- This gear passes the torque of a 24 V gear motor to a sliding idler in a valve drive.
- Heights count up from the free end of the motor shaft. The shaft is 6 mm, with a flat 2.5 mm from its axis between 0 and 10.5 mm. Above that it is round.
- Idler: 21 teeth, module 0.7, 20°, no profile shift, axis 13.3 mm away. It is 4 mm thick with its underside at 5.5 mm. Its pointed upper ends leave about 3.5 mm of full flank.
- For hand operation the idler slides down 5 mm, briefly 5.6 mm. It must stay in mesh with this gear throughout.
- Room: a steel plate lies at 11 mm. A wheel 37.1 mm across turns at 5.5 to 9.5 mm, its axis 26.7 mm away.
- Load: 1.6 Nm at most, in both directions, at about 80 rpm.
- Greased, sealed housing. 4,000 a year.

The centre distance sets the tooth count: 2 × 13.3 / 0.7 − 21 = 17.

The pinion is 10.5 mm long and fills the shaft's flat. With the idler at its lowest, 3.9 mm of its 4 mm thickness is still beside the pinion. A pinion only as long as the idler is thick would lose it after 4 mm of the slide, and the teeth would have to find each other again.

At 1.6 Nm the teeth carry 1,600 / 5.95 = 269 N. On 3.5 mm of flank the root sees about 269 / (3.5 × 0.7 × 0.3) = 370 MPa, and the idler also slides along the flanks. I therefore use 16MnCr5, turned, broached, hobbed and case-hardened.

The teeth are 0.06 mm thinner than nominal, which gives running play at a fixed centre distance.

The D-shaped bore is 6.06 mm. That leaves 0.03 mm all round for retaining compound, while the flat carries the torque. At least 2.0 mm of steel remains between bore and tooth roots.

CAD program (CadQuery, mm):

```python
"""Motor pinion."""

import math

import cadquery as cq

BOND = 0.06
MOTOR_PINION = (0.7, 17, 0, 39, 49.5)
BACKLASH = 0.06
MOTOR_SHAFT = 6
MOTOR_FLAT = 2.5


def polar(r, angle):
    return r * math.cos(math.radians(angle)), r * math.sin(math.radians(angle))


def slope(angle):
    return math.tan(math.radians(angle))


def tip_d(gear):
    return gear[0] * (gear[1] + 2 + 2 * gear[2])


def teeth(gear):
    """The gaps between 20 degree involute teeth, standing on z = 0; a tooth lies on +x."""
    m, n, shift, z0, z1 = gear
    base, root, tip = m * n / 2 * math.cos(math.radians(20)), tip_d(gear) / 2 - 2.25 * m, tip_d(gear) / 2

    def involute(r):
        a = math.acos(min(base / r, 1))
        return math.tan(a) - a

    def half(r):
        return math.degrees(
            (math.pi / 2 + 2 * shift * slope(20) - BACKLASH / m) / n + involute(m * n / 2) - involute(r)
        )

    form = max(base, root + 0.4 * m)
    radii = (root + 0.2 * m, form, (form + tip) / 2, tip + 0.1)
    flank = [polar(r, 180 / n - half(r)) for r in radii]
    other = [(x, -y) for x, y in flank]
    gap = (
        cq.Workplane("XY")
        .moveTo(*flank[0])
        .lineTo(*flank[1])
        .threePointArc(flank[2], flank[3])
        .lineTo(tip + m, 0)
        .lineTo(*other[3])
        .threePointArc(other[2], other[1])
        .lineTo(*other[0])
        .threePointArc((root, 0), flank[0])
        .close()
        .extrude(z1 - z0)
    )
    return cq.Workplane("XY").polarArray(0, 180 / n, 360, n).eachpoint(lambda loc: gap.val().moved(loc))


def wheel(gear):
    blank = cq.Workplane("XY").circle(tip_d(gear) / 2).extrude(gear[4] - gear[3])
    return blank.cut(teeth(gear))


def d_section(d):
    flat = MOTOR_FLAT + (d - MOTOR_SHAFT) / 2
    y = math.sqrt((d / 2) ** 2 - flat**2)
    return cq.Workplane("XY").moveTo(flat, -y).threePointArc((-d / 2, 0), (flat, y)).close()


blank, bore = wheel(MOTOR_PINION), d_section(MOTOR_SHAFT + BOND)
pinion = blank.cut(bore.extrude(MOTOR_PINION[4] - MOTOR_PINION[3]))

result = pinion
```
